An upright hoop stands on the flat base of a stool and would rock about its lowest point. Two props, one on each side of that point, steady it. This is the prop.

1. It stands on a level bar 10 mm wide, whose top is the datum. The prop's axis is vertical, 81.4 mm from the hoop's lowest point.
2. The hoop is a 25 mm tube in the vertical plane along the bar, with a centre-line radius of 225.5 mm and its centre 239.5 mm above the datum. Over the prop, its underside is 15.85 mm up and rises outward at 20 degrees.
3. Load: 1,250 N down, from half a sitter's weight plus a 111 N·m lean shared by the pair.
4. Both ends are welded. Indoor use.
5. 4,000 are needed a year.

This is a short strut, so strength hardly matters: 1,250 N over a 14 mm rod's 154 mm² is 8 MPa. Fit matters more, because a weld bridging a wedge-shaped gap would pull the hoop over.

I saw 14 mm S235 rod to 20 mm and notch the top in a jig with a 25 mm cutter tilted 20 degrees. The notch follows the tube's slope as well as its roundness. It takes away the whole sawn top and leaves the highest point at about 18.8 mm, so the saw's length tolerance never reaches the joint. The bottom stays square and flat on the bar, overhanging it by 2 mm on each side.

The part in FreeCAD (millimetres):

```python
"""Rim block."""

from math import radians, sin

import FreeCAD as App
import Part
from FreeCAD import Vector

FOOT_H = 6
FOOT_NUT_H = 8
RING_D = 22
RING_Z = FOOT_H + FOOT_NUT_H + RING_D / 2
BASE_SPOKE_H = 20
BASE_TOP = RING_Z + BASE_SPOKE_H / 2
RIM_OD = 476
RIM_D = 25
RIM_R = (RIM_OD - RIM_D) / 2
RIM_GAP = 1.5  # the rim clears the base spokes' beads
HUB_Z = BASE_TOP + RIM_GAP + RIM_OD / 2
BLOCK_D, BLOCK_H, BLOCK_ANGLE = 14, 20, 20  # steadies the rim on a base spoke, so far round from its lowest point
BLOCK_Y = RIM_OD / 2 * sin(radians(BLOCK_ANGLE))

block_cope = Part.makeCylinder(
    RIM_D / 2, 3 * BLOCK_D, Vector(0, -3 * BLOCK_D / 2, -RIM_R), Vector(0, 1, 0)
)
block_cope.rotate(Vector(0, 0, 0), Vector(1, 0, 0), BLOCK_ANGLE)
block_cope.translate(Vector(0, -BLOCK_Y, HUB_Z - BASE_TOP))

block = Part.makeCylinder(BLOCK_D / 2, BLOCK_H).cut(block_cope)

result = block
Part.show(result)
```
